The base of a display dinosaur has two parallel steel rails, each a 50 mm square tube, with their centres 490 mm apart. Four identical pieces per base have to join them into a stiff frame, which makes 120 a year.

Take the rails' common top face as datum. Fork-lift forks slide in under the rails, so nothing may hang below their undersides, 50 mm down. Above, one piece helps to carry a leg's post and another a small upright panel, both standing level with the rails' tops.

The hardest case is beside the leg: a visitor on the tail twists the piece about its own length with up to 740 N m, and 1.5 kN presses down on it. The base stands under a roof, on floors that are mopped.

Twist calls for a closed section, and the height is bounded above by what stands on the frame and below by the forks. A 50 × 50 × 3 mm square tube answers both: it lies flush with the rails, top and bottom.

With 740 N m the shear in its wall is 740,000 / (2 × 47² × 3) = 56 MPa. An open channel of the same size would wind up far more. Pressing down at mid-length, 1.5 kN adds only 1,500 × 440 / 4 / 7,790 = 21 MPa.

Each piece is mild steel, sawn square to 440 mm, the clear width between the rails, and welded to their sides. No notches or end plates are needed. The welds shut both ends, so a 6 mm hole through the top and bottom walls at mid-length lets the hot air out during welding. Primer protects the outside against damp.

The model, in CadQuery:

```python
"""Cross member. x runs along it from one end; z = 0 is its mid-height, 25 mm below the rails' tops."""

import cadquery as cq

BASE_TUBE = (50, 3)  # side, wall
RAIL_X = (-235, 255)
CROSS_L = RAIL_X[1] - RAIL_X[0] - BASE_TUBE[0]


def sawn(section, length, holes):
    side, wall = section
    bore = (
        cq.Workplane("YZ")
        .rect(side - 2 * wall, side - 2 * wall)
        .extrude(length)
        .edges("|X")
        .fillet(wall)
    )
    part = (
        cq.Workplane("YZ")
        .rect(side, side)
        .extrude(length)
        .edges("|X")
        .fillet(2 * wall)
        .cut(bore)
    )
    for x, d in holes:
        part = part.cut(cq.Workplane("XY").center(x, 0).circle(d / 2).extrude(side, both=True))
    return part


result = sawn(BASE_TUBE, CROSS_L, [(CROSS_L / 2, 6)])
```
